- Hangs under a stove's flue hole, so that flames don't go straight up the pipe. It must come out by hand for cleaning.
- Datum: the underside of the 1 mm sheet that it hangs from, on the flue's axis; x to the rear.
- Flue: 71 mm bore, 3,960 mm². The way in past the baffle should be at least three quarters of that.
- The damper dips about 14 below the datum.
- Logs pass 31 below the datum.
- The stove's rear wall is 48 behind the axis.
- Hanging points: four bridges 4 wide, at x -59.5 and 16.5, 64.5 each side of the axis. Each lies between two slots 15 long and 2 wide that run along x. Above the sheet there is 6 of free height.
- Full flame, no load but its own weight.
- One per stove, 2,000 a year.

Gas should enter mostly from the front, so this is a tray with a floor, two sides and a rear wall. The floor is 118 x 130 mm and reaches past the flue hole on every side. It hangs 26 mm down, below the damper and above the logs. The open front is 128 x 25 = 3,200 mm², or 81% of the flue.

Low weight calls for 1 mm titanium grade 2, like the stove's other sheet parts. Full flame slowly scales it and turns it brittle, so the baffle is a wearing part: look it over at each cleaning, and replace it once it cracks or burns thin. It is laser cut, and three edges are bent up on a brake.

Four hooks are cut in one piece with the sides, so no fasteners sit in the fire. Each stem goes up through one slot, its arm crosses the bridge, and the tip drops into the next slot. That stops the baffle sliding off.

The walls end 1.5 mm below the hanging sheet. This lets the baffle rise the 1 mm that frees the tips. Drawn 8 mm forward, each hook is wholly inside its front slot and drops out.

CAD program (FreeCAD, mm):

```python
"""Baffle. A tray that is open to the front. It hangs on four hooks, and is lifted and drawn forward to take it out.

The origin is the middle of the floor's underside, 26 below the brief's datum and 21.5 in front of the flue's axis.
x points to the rear and z up.
"""

import math

import FreeCAD as App
import Part
from FreeCAD import Vector

T, R = 1, 1
SETBACK = T + R  # from an outer face to where its bend begins
RELIEF, TIP = 1, 1.5  # radii at the root of a bend and at the free corners of a lip
GAP = 0.2
PLAY = 0.5
BAFFLE = (120, 130)
BAFFLE_DEPTH = 26
HANGERS, BRIDGE = (76, BAFFLE[1] - T, 2, 2), 4  # each of its hooks hangs on the bridge between two slots
HANGER_STEM = 6
HANGER_ARM = 3
HANGER_LIFT = 1.5


def edges_along_y(shape, low, high):
    """The edges parallel to Y that lie between two heights."""
    return [
        edge
        for edge in shape.Edges
        if abs(edge.tangentAt(edge.FirstParameter).y) > 0.999 and low < edge.CenterOfMass.z < high
    ]


def flange(width, leg, spread):
    """A bend along X that turns up towards +Y, and a leg, wider than the bend by spread at each end."""
    c = math.sqrt(0.5)
    start = -width / 2
    outer_foot, outer_head = Vector(start, 0, 0), Vector(start, SETBACK, SETBACK)
    inner_head, inner_foot = Vector(start, R, SETBACK), Vector(start, 0, T)
    profile = Part.Wire([
        Part.Arc(outer_foot, Vector(start, SETBACK * c, SETBACK * (1 - c)), outer_head).toShape(),
        Part.LineSegment(outer_head, inner_head).toShape(),
        Part.Arc(inner_head, Vector(start, R * c, SETBACK - R * c), inner_foot).toShape(),
        Part.LineSegment(inner_foot, outer_foot).toShape(),
    ])
    bend = Part.Face(profile).extrude(Vector(width, 0, 0))
    wall = Part.makeBox(width + 2 * spread, T, leg, Vector(start - spread, R, SETBACK))
    end = SETBACK + leg
    wall = wall.makeFillet(TIP, edges_along_y(wall, end - 0.1, end + 0.1))
    return bend.fuse(wall)


length, width = (size - 2 * SETBACK for size in BAFFLE)

# a floor with a relief at each corner
reliefs = [
    Part.makeCylinder(RELIEF, T, Vector(i * length / 2, j * width / 2, 0))
    for i in (-1, 1)
    for j in (-1, 1)
]
floor = Part.makeBox(length, width, T, Vector(-length / 2, -width / 2, 0)).cut(reliefs)

x, top, spread = BRIDGE / 2 + PLAY, T + HANGER_ARM, RELIEF + R - GAP
leg = BAFFLE_DEPTH - HANGER_LIFT - SETBACK
rear = flange(width - 2 * RELIEF, leg, spread)
rear = rear.rotated(Vector(0, 0, 0), Vector(0, 0, 1), -90).translated(Vector(length / 2, 0, 0))
side = flange(length - 2 * RELIEF, leg, spread)
far = side.translated(Vector(0, width / 2, 0))
near = side.mirror(Vector(0, 0, 0), Vector(0, 1, 0)).translated(Vector(0, -width / 2, 0))

outline = [(-x - HANGER_STEM, -HANGER_LIFT), (-x, -HANGER_LIFT), (-x, T), (x, T), (x, 0), (x + HANGER_ARM, 0),
           (x + HANGER_ARM, top), (-x - HANGER_STEM, top)]
points = [Vector(px, -T / 2, pz) for px, pz in outline]
hook = Part.Face(Part.makePolygon(points + points[:1])).extrude(Vector(0, T, 0))
hook = hook.makeFillet(2, edges_along_y(hook, top - 0.1, top + 0.1))
hook = hook.makeFillet(0.4, edges_along_y(hook, -0.1, T + 0.1))

pitch_x, pitch_y, count_x, count_y = HANGERS
hooks = [
    hook.translated(Vector((i - (count_x - 1) / 2) * pitch_x, (j - (count_y - 1) / 2) * pitch_y, BAFFLE_DEPTH))
    for i in range(count_x)
    for j in range(count_y)
]

result = floor.multiFuse([rear, far, near] + hooks).removeSplitter()
Part.show(result)
```
